Job: an end cap that insulates the front of one stator tooth, guides its winding, and sets the stator's angle in the housing. Twelve go into each motor, 1.2 million a year.

Datum: the stack's end face and the motor axis, with radii along the tooth. The tooth is 4.6 mm wide from radius 18.7 to 24.5; its shoe, inside that, is 7.6 mm wide. The back has a 1 mm notch, whose round end is centred on radius 26.5. Neighbouring teeth stand at 30°. The housing, bored to 53 mm in front of the stack, has a 2 mm round groove at radius 26.2, running forward from the stack.

0.4 mm enamelled wire is wound tightly over the cap and piles up 3.7 mm; keep its strain under 30%. Slot film stands 1.5 mm past the iron on both sides. A steel plate lies 6 mm in front of the stack. Class B heat; resin is cast round everything later.

Small, intricate and needed by the million: I mould it in glass-filled PBT, parted at the face that lies on the stack.

The bridge over the tooth is 1.5 mm thick, level with the film's ends, and as wide as the tooth. Its two long edges are rounded to 0.5 mm. Wire of 0.4 mm bent over that strains by 0.4 / 1.4 = 29%; R0.4 would already give 33%.

Two cheeks hold the winding. They stand 5.3 mm high, just above the 1.5 + 3.7 = 5.2 mm of cap and wire, and stay 0.7 mm short of the plate. The inner one is 9.2 mm wide and the outer 12 mm, inside the 30° share of each tooth.

Before winding, the cap must stay put by itself. Two legs reach 2 mm down beside the shoe and a stud enters the back's notch. A 1.9 mm lug, 3 mm high and chamfered, slides into the housing's groove.

The part in CadQuery (millimetres):

```python
"""Front insulator. An end cap of the tooth: z = 0 lies on the stack, two legs straddle the shoe, and a stud enters the notch in its back."""

import cadquery as cq

LEAD_IN = 0.3
TOOTH_W, SHOE_W, SHOE_AT, YOKE_AT = 4.6, 7.6, 18.7, 24.5
BACK_NOTCH_AT, BACK_NOTCH_W = 26.5, 1  # takes a stud of each insulator
LUG_AT = 26.2
LUG_D = 1.9
LUG_H = 3
CAP_T, CHEEK_T, CHEEK_H, INNER_CHEEK_W, OUTER_CHEEK_W, LEG_L = 1.5, 0.85, 5.3, 9.2, 12, 2
CAP_R = 0.5  # the wire is wound over these edges; the film's ends lie down on them


def cheek_plan(z):
    """Plan of the two cheeks, drawn at height z."""
    return (
        cq.Workplane("XY", origin=(0, 0, z))
        .moveTo(SHOE_AT - CHEEK_T / 2, 0)
        .rect(CHEEK_T, INNER_CHEEK_W)
        .moveTo(YOKE_AT + CHEEK_T / 2, 0)
        .rect(CHEEK_T, OUTER_CHEEK_W)
    )


lug = (
    cq.Workplane("XY")
    .moveTo(YOKE_AT + CHEEK_T / 2, -LUG_D / 2)
    .lineTo(LUG_AT, -LUG_D / 2)
    .threePointArc((LUG_AT + LUG_D / 2, 0), (LUG_AT, LUG_D / 2))
    .lineTo(YOKE_AT + CHEEK_T / 2, LUG_D / 2)
    .close()
    .extrude(LUG_H, taper=0.5)
    .faces(">Z")
    .chamfer(LEAD_IN)
)

cap = (
    cq.Workplane("XY", origin=(SHOE_AT, 0, 0))
    .box(YOKE_AT - SHOE_AT, TOOTH_W, CAP_T, centered=(False, True, False))
    .edges("|X and >Z")
    .fillet(CAP_R)
    .union(cheek_plan(0).extrude(CAP_T))
)

cheeks = cheek_plan(CAP_T).extrude(CHEEK_H - CAP_T, taper=0.5)

leg_w = (INNER_CHEEK_W - SHOE_W) / 2
leg_y = (INNER_CHEEK_W + SHOE_W) / 4
legs = (
    cq.Workplane("XY")
    .pushPoints([(SHOE_AT - CHEEK_T / 2, -leg_y), (SHOE_AT - CHEEK_T / 2, leg_y)])
    .rect(CHEEK_T, leg_w)
    .extrude(-LEG_L, taper=0.5)
)

stud = cq.Workplane(
    obj=cq.Solid.makeCone(
        BACK_NOTCH_W / 2 - 0.08,
        BACK_NOTCH_W / 2 - 0.02,
        LEG_L,
        pnt=cq.Vector(BACK_NOTCH_AT, 0, -LEG_L),
    )
)

result = cap.union(lug).union(cheeks).union(legs).union(stud)
```
